- Seals a boxed loudspeaker to the inside of a case wall, so that all its sound leaves through the slots there and none goes round into the case, where microphones listen.
- Datum: centre of the speaker's face, which is 20 (x) by 30 (z) with corner radius 1.5.
- The diaphragm opening spans x = −4.25 to 7.25 and z = ±12.
- The slots in the wall span x = −8.5 to 4.3 and z = ±13.
- Snap hooks hold the face 1 mm from the wall. The seal's push also has to keep the speaker from rattling in them.
- The speaker slides and snaps into place with the seal already on it.
- Indoor dust; 400 a year.

The slots decide the width of this frame. They begin 1.5 mm inside the speaker's edge, so a web of more than 1.5 mm would cover their ends. I use exactly that: 20 x 30 mm outside, to match the box, and 17 x 27 mm inside. The diaphragm lies clear within it.

Black closed-cell foam, 1.5 mm thick, is squeezed to 1 mm in the gap. That third of its thickness seals against a printed wall with visible layer lines, and the foam's push holds the box against its hooks.

Only one face has adhesive. It goes on the speaker, and the free face can shift on the wall while the speaker is brought into place. A frame this simple is laser-cut from sheet and costs no tool.

CAD program (build123d, mm):

```python
"""Speaker gasket.

The origin is the centre of the speaker's face. Y here is the brief's z, and Z runs from that face toward the wall.
"""

from build123d import *

SLOT_R = 1
SPEAKER_W = 20
SPEAKER_H = 30
SPEAKER_R = 1.5
SEAL_T = 1.5
SEAL_WEB = 1.5

with BuildPart() as gasket:
    with BuildSketch():
        RectangleRounded(SPEAKER_W, SPEAKER_H, SPEAKER_R)
        RectangleRounded(SPEAKER_W - 2 * SEAL_WEB, SPEAKER_H - 2 * SEAL_WEB, SLOT_R, mode=Mode.SUBTRACT)
    extrude(amount=SEAL_T)

result = gasket.part
```
